Inside a robot's base, this part closes the grease room from below and holds an upright cable tube on the machine's axis.

- Base: a bore of 398 mm, 10 deep, opening downward; eight M8 screws from below on a 376 circle. A 1 mm gasket lies between part and base.
- Tube: its 80 mm spigot enters from above by 8 mm; its flange stands on the gasket and is held by four M6 screws from above on a 102 circle.
- Both circles start on the same radius.
- A shaft seal runs on the tube about 180 mm higher up. The tube may stand at most 0.25 mm off the base's axis.
- Load: the tube, its cables and grease; no shock.
- 300 a year.

The load is small and the real task is centring, so a flat S235 plate is enough: laser cut, with only the two locating edges milled.

The plate is 8 mm thick. With the gasket that makes 9, so it stays inside the base's 10 mm pilot, and the M6 threads for the tube get 8 mm of steel. The blank is cut 2 mm oversize on the rim and 2 mm undersize in the bore. Both are then finished in one set-up, so they run true to each other.

The rim ends at 397.73, which leaves 0.27 mm of play in the base and lets a plate of this size go in by hand. The tube has 0.04 in its bore. Half of both together is 0.16 mm at the plate, inside the 0.25 allowed. At the seal, 180 mm higher, any lean of the tube adds to that: the 0.09 left is used up if the soft gasket is squeezed 0.05 mm more on one side of the 102 circle than on the other. Once the plate is in the base, the tube's four screws are shut in above it, so the tube is trued beforehand: the plate, with gasket and tube on it, is centred by its rim on a turntable, and the four screws are evened out until a dial gauge on the tube at the seal's height reads no more than 0.15 mm in all. That is 0.075 off the rim's axis, the play in the bore included; with 0.135 for the rim's play it makes 0.21. The 0.04 left is used up if the gasket is squeezed 0.08 mm more on one side of the 376 circle than on the other, so the eight outer screws are tightened crosswise, in steps and to one torque. The eight outer holes are plain 9 mm clearance holes, because the rim does the locating.

The bore has its 0.5 mm lead-in on the upper face, where the tube enters: with only 0.04 of play, the tube could catch on a sharp edge there. The two faces are otherwise alike, so gasket and tube go on the side that has the lead-in.

CAD program (CadQuery, mm):

```python
"""Floor plate, drawn upside down: z = 0 is the upper face, against the gasket."""

import cadquery as cq

LEAD_IN = 0.5
SLIP = 0.04
CLEAR = {3: 3.4, 4: 4.5, 5: 5.5, 6: 6.6, 8: 9, 10: 11, 12: 13.5, 16: 17.5, 20: 22}
FLOOR_PLATE_D = 398
FLOOR_PLATE_T = 8
FLOOR_PCD = 376
TUBE_1_D = 80
TUBE_1_PCD = 102


def spigot(d):
    """The size of a spigot that locates in a bore of d; large ones have more play."""
    return d - (SLIP if d <= 100 else round(d / 1500, 2))


floor = (
    cq.Workplane("XY")
    .circle(spigot(FLOOR_PLATE_D) / 2)
    .circle(TUBE_1_D / 2)
    .extrude(FLOOR_PLATE_T)
)

# The bore's lead-in is at the upper face, where it meets the tube
floor = floor.faces("<Z").edges(cq.selectors.RadiusNthSelector(0)).chamfer(LEAD_IN)

clearance_holes = (
    cq.Workplane("XY")
    .polarArray(FLOOR_PCD / 2, 0, 360, 8)
    .circle(CLEAR[8] / 2)
    .extrude(FLOOR_PLATE_T)
)
threads = (
    cq.Workplane("XY")
    .polarArray(TUBE_1_PCD / 2, 0, 360, 4)
    .circle(6 / 2)
    .extrude(FLOOR_PLATE_T)
)

result = floor.cut(clearance_holes).cut(threads)
```
